- Job: guide a small robot's head as it turns in its base, and keep the head from lifting off.
- Datum: pan axis at the end face of the head's collar; z up, 0° to the right, 270° to the front; mm.
- Collar: 30 outside, 26.4 inside, 2.9 long. Inside it, three 4.4 bosses with 1.6 pilots at radius 11.3, at 90°, 190° and 350°. A keyway, 2.2 wide and 1.7 high, at 45°.
- Base deck: bore 32.9 with a 0.3 chamfer at its lower edge, underside at z 0.4, plain ABS.
- Through the middle: a servo hub, 7 across. In front: a harness in an arc slot, radius 7.7 to 13.1, 130° wide.
- Below: fixed jaws reach z −3.2, so the heads of the 2 mm screws (1.66 high) must pass over them.
- Motion: ±70° at 120°/s, greased.
- Pull on the head: up to about 35 N.
- 5,000 a year.

This piece rubs on ABS all its life, so I make it of acetal, which slides well on it. At this volume a simple mould gives sleeve and flange in one shot. The gate sits on the flange's rim, away from the running faces.

The sleeve is 32.6 mm outside, which leaves 0.3 mm of play in the bore. Its 30.25 mm inside slips over the collar. It is 2.6 mm tall, 0.3 mm short of the head's floor, so the flange always seats on the collar first.

The flange is 39 mm across and reaches about 3 mm under the deck all round, with 0.4 mm of float. It is 2 mm thick, and the screw heads are sunk 1 mm into it. They end at z −2.66 and pass 0.54 mm over the jaws. Seated on the flange's underside, they would hit.

A key at 45° sets the part so that screw holes and harness slot line up. The centre hole is 11 mm, 2 mm clear of the hub.

CAD program (OpenSCAD, mm):

```openscad
// Neck retainer. Its sleeve fits over the collar and runs in the deck's bore; its flange keeps the head on.

$fn = 96;

DECK_Z = 22.5;
WALL = 2;
ROOT_R = 0.5;
PLAY = 0.1;  // a side, between pieces that locate each other
LEAD_IN = 0.3;
BOSS_D = 4.4;
CLEAR_D = 2.3;
FLOOR_Z = 23;
COLLAR_D = 30;
COLLAR_BORE = 26.4;
SLEEVE_BORE = 30.25;
SLEEVE_D = 32.6;
FLOAT = 0.4;  // between the retainer's flange and the deck
FLANGE_D = 39;
FLANGE_T = 2;
FLANGE_SEAT = 1;  // the screws' heads are sunk to this seat, and so pass over the horn and its jaws
NECK_SCREW_R = 11.3;
NECK_SCREW_ANGLES = [90, 190, 350];  // they leave the front free for the harness
SLOT_R0 = 7.7;
SLOT_R1 = 13.1;
SLOT_ANGLE = 130;  // the harness's arc slot
KEY_W = 2;
KEY_H = 1.5;
KEY_ANGLE = 45;
HORN_HUB_D = 7;
UNDER_DECK_Z = DECK_Z - WALL;
COLLAR_Z = UNDER_DECK_Z - FLOAT;
SLEEVE_H = FLOOR_Z - COLLAR_Z - 0.3;
SINK = FLANGE_T / 2;  // how far the sleeve and the key run into the flange
eps = 0.01;

module at_neck_screws() {
    for (a = NECK_SCREW_ANGLES)
        rotate(a) translate([NECK_SCREW_R, 0]) children();
}

// The arc slot in front of the axis, through which the neck harness passes.
module harness_slot() {
    reach = 2 * SLOT_R1;
    side = reach * tan(SLOT_ANGLE / 2);
    offset(r = 1.5) offset(delta = -1.5)
        intersection() {
            difference() {
                circle(SLOT_R1);
                circle(SLOT_R0);
            }
            polygon([[0, 0], [-side, -reach], [side, -reach]]);
        }
}

module sleeve() {
    r = SLEEVE_D / 2;
    rotate_extrude()
        polygon(concat(
            [[SLEEVE_BORE / 2, -SINK], [r + ROOT_R, -SINK]],
            [for (a = [270:-7.5:180]) [r + ROOT_R + ROOT_R * cos(a), ROOT_R + ROOT_R * sin(a)]],
            [[r, SLEEVE_H - LEAD_IN], [r - LEAD_IN, SLEEVE_H], [SLEEVE_BORE / 2, SLEEVE_H]]
        ));
}

module key() {
    rotate(KEY_ANGLE)
        translate([COLLAR_BORE / 2, -KEY_W / 2, -SINK])
            cube([(COLLAR_D - COLLAR_BORE) / 2 + 0.5, KEY_W, KEY_H + SINK]);
}

module flange() {
    difference() {
        translate([0, 0, -FLANGE_T])
            linear_extrude(FLANGE_T)
                difference() {
                    circle(FLANGE_D / 2);
                    circle(HORN_HUB_D / 2 + 2);
                    harness_slot();
                    at_neck_screws() circle(CLEAR_D / 2);
                }
        at_neck_screws()
            translate([0, 0, -FLANGE_T - eps])
                cylinder(r = BOSS_D / 2 - PLAY, h = FLANGE_T - FLANGE_SEAT + eps);
    }
}

union() {
    sleeve();
    key();
    flange();
}
```
